The hydraulics of our driverless forklift stand on a shelf above the battery. It spans 368 between two cross walls and 1,160 between the side plates, and its top is 1,222 above the floor. Battery cables run below, up to about 1,130 high, and nothing may hang down into them.

Measured from the front wall (u) and the centreline (y), these units stand on it, each on four M8 × 20 screws through 8 mm feet:
- valve block, 15 kg: u 100 and 234, y −492 and −288
- pump and motor, 46 kg: u 120 and 324, y −82 and 162
- oil tank, 25 kg full: u 27 and 341, y 228 and 542

Once the truck is built, the underside can't be reached. Expect vibration and some spilt oil. We build 100 trucks a year.

Nobody can hold a nut under this shelf, so the shelf itself must carry the threads. That sets the thickness: an M8 × 20 screw through an 8 mm foot leaves 12, and a 12 mm plate uses all of it with nothing sticking out above the cables.

Strength is no issue. The pump's 446 N in mid-span, carried by a strip as wide as its 260 foot, gives 446 × 368 / 4 / (260 × 12² / 6) = 7 N/mm². The stiffness that is left over helps against the pump's vibration.

It is a plain S355 rectangle, 368 × 1,160, laser-cut with its twelve holes and then tapped. Welded to both walls and both side plates, it also braces the chassis box at that height. It needs no folds or ribs, and it is painted with the chassis.

CAD program (build123d, mm):

```python
"""Shelf. x = u + 478, y runs to the truck's right from the centreline, and the shelf's top lies at z = 0."""

import math
from functools import cache
from build123d import *

SIDES = (-1, 1)  # left, right
CUT = Mode.SUBTRACT


def grid(us, vs):
    return [(u, v) for u in us for v in vs]


def both(*values):
    return [s * v for s in SIDES for v in values]


HALF = 600
SIDE_T = 20
INSIDE = HALF - SIDE_T
BAY_FRONT = 478
BAY_REAR = 846
SHELF_T = 12
VALVE_BLOCK = (150, 220, 190)
PUMP_FOOT = (220, 260, 30)
TANK = (330, 330, 290)
ON_SHELF = {"Valve block": (VALVE_BLOCK, (645, -390), 8), "Pump motor": (PUMP_FOOT, (700, 40), 8), "Oil tank": (TANK, (662, 385), 8)}


def outline(corners, mode=Mode.ADD):
    """A closed outline in the open sketch; a corner (u, v, r) is rounded."""
    points, steps = [Vector(c[0], c[1]) for c in corners], []
    for k, c in enumerate(corners):
        here, back, on = points[k], (points[k - 1] - points[k]).normalized(), (points[(k + 1) % len(points)] - points[k]).normalized()
        if len(c) > 2 and c[2]:
            half = math.radians(back.get_angle(on)) / 2
            leg = c[2] / math.tan(half)
            steps.append([here + back * leg, here + (back + on).normalized() * (c[2] / math.sin(half) - c[2]), here + on * leg])
        else:
            steps.append([here])
    edges = [Edge.make_three_point_arc(*s) for s in steps if len(s) > 1]
    edges += [Edge.make_line(a[-1], b[0]) for a, b in zip(steps, steps[1:] + steps[:1]) if (a[-1] - b[0]).length > 1e-6]
    add(Face(Wire.combine(edges)[0]), mode=mode)


def rect(u0, u1, v0, v1, r=0, mode=Mode.ADD):
    outline([(u0, v0, r), (u1, v0, r), (u1, v1, r), (u0, v1, r)], mode)


def discs(d, centres, mode=Mode.ADD):
    with Locations(*centres):
        Circle(d / 2, mode=mode)


def holes(d, centres):
    discs(d, centres, CUT)


def about(centre, spots):
    return [(centre[0] + u, centre[1] + v) for u, v in spots]


def feet(size, centre=(0, 0)):
    return about(centre, grid(both(size[0] / 2 - 8), both(size[1] / 2 - 8)))


@cache
def make_shelf():
    with BuildPart() as shelf:
        with BuildSketch():
            rect(BAY_FRONT, BAY_REAR, -INSIDE, INSIDE)
            for size, centre, screw in ON_SHELF.values():
                holes(screw, feet(size, centre))
        extrude(amount=-SHELF_T)
    return shelf.part


result = make_shelf()
```
